We need a lid for the front right corner of the cable trough on a robot's turret, 1,500 a year. It keeps splash and hands out where the arm's harness leaves upward.

Positions are x forward and y left from the swing axis, on the trough's flat rim. The rim ends at y = −250 on the right, and in front on a line from about (126, −250) to (134, −133). A side plate is screwed to the trough's right face and rises past the rim. An upright wall stands at y = −105. Behind, the next lid ends on the line (−8, −249.5), (−72, −184), (−72, −108), over a strip that both lids share.

The rim has M5 threads at (15, −244), (121, −228) and (126, −150). The strip has M4 threads at (−27.5, −219.6) and (−57.5, −188.8). The 36 mm harness sleeve rises at (55, −217), in a push-in grommet made for a 42 mm hole. The lid carries no load beyond a hand.

This is a flat lid with an odd outline, so it is laser cut from 2 mm DC01 with no bends. Five screws round the edge keep it flat.

The right edge stops at −249.5, half a millimetre inside the rim, so the lid clears the side plate. The inner edge stops at −108, 3 mm short of the upright wall. Left open, that gap lets splash that runs down the wall into the trough for some 205 mm. So once the lid is screwed down, a bead of neutral silicone, about 6 mm wide, closes it from the seam to the front rim, and laps 3 mm onto the lid. At the front the bead goes on round the lid's corner until it meets the rim. Whoever takes the lid off cuts the bead with a knife, and lays a new one afterwards. Along the seam the edge follows the neighbour's line 0.5 mm forward, which leaves a narrow gap over the strip.

The harness hole is 42 mm, as the grommet asks, and leaves 11.5 mm of sheet to the right edge. Screw holes are 5.5 and 4.5 mm: a quarter millimetre all round takes up the position errors between rim and strip. The outer front corner is rounded to 18 mm, since people pass it. Tumbling breaks the cut edges before painting.

CAD program (CadQuery, mm):

```python
"""Outlet cover."""

import math
import cadquery as cq

CLEAR = {3: 3.4, 4: 4.5, 5: 5.5, 6: 6.6, 8: 9, 10: 11, 12: 13.5}
SHEET = 2


def polar(r, angle, centre=(0, 0)):
    return centre[0] + r * math.cos(math.radians(angle)), centre[1] + r * math.sin(math.radians(angle))


def beside(r, angle, off, centre=(0, 0)):
    """The point so far to the left of a radius."""
    return polar(off, angle + 90, polar(r, angle, centre))


TUB_RIGHT = -250
OUTLET_SCREWS = [(15, -244), (121, -228), (126, -150)]

SEAM = [(-8, TUB_RIGHT + 0.5), (-72, -184), (-72, -108)]  # where the two covers butt, over a strip
SEAM_TURN = math.degrees(math.atan2(SEAM[1][1] - SEAM[0][1], SEAM[1][0] - SEAM[0][0]))
SEAM_SCREWS = [beside(along, SEAM_TURN, -7, SEAM[0]) for along in (35, 78)]
SLEEVE_D = 36
CLAMP_OFFSET = 33
TURRET_CLAMP = (55, 298)
OUTLET_AT, OUTLET_HOLE = (TURRET_CLAMP[0], TUB_RIGHT + CLAMP_OFFSET), SLEEVE_D + 6
# The inner edge ends 3 short of the upright wall; a bead of silicone closes that gap once the lid is screwed down
corners = [(126, TUB_RIGHT + 0.5, 18), (134, -108, 4), *[(u + 0.5, v, r) for (u, v), r in zip(SEAM[::-1], (2, 20, 1))]]

plate = cq.Workplane("XY").polyline([(u, v) for u, v, r in corners]).close().extrude(SHEET)
for u, v, r in corners:
    plate = plate.edges(cq.selectors.NearestToPointSelector((u, v, SHEET / 2))).fillet(r)

result = (
    plate.faces(">Z").workplane(origin=(0, 0, SHEET))
    .pushPoints(OUTLET_SCREWS).hole(CLEAR[5])
    .pushPoints([OUTLET_AT]).hole(OUTLET_HOLE)
    .pushPoints(SEAM_SCREWS).hole(CLEAR[4])
)
```
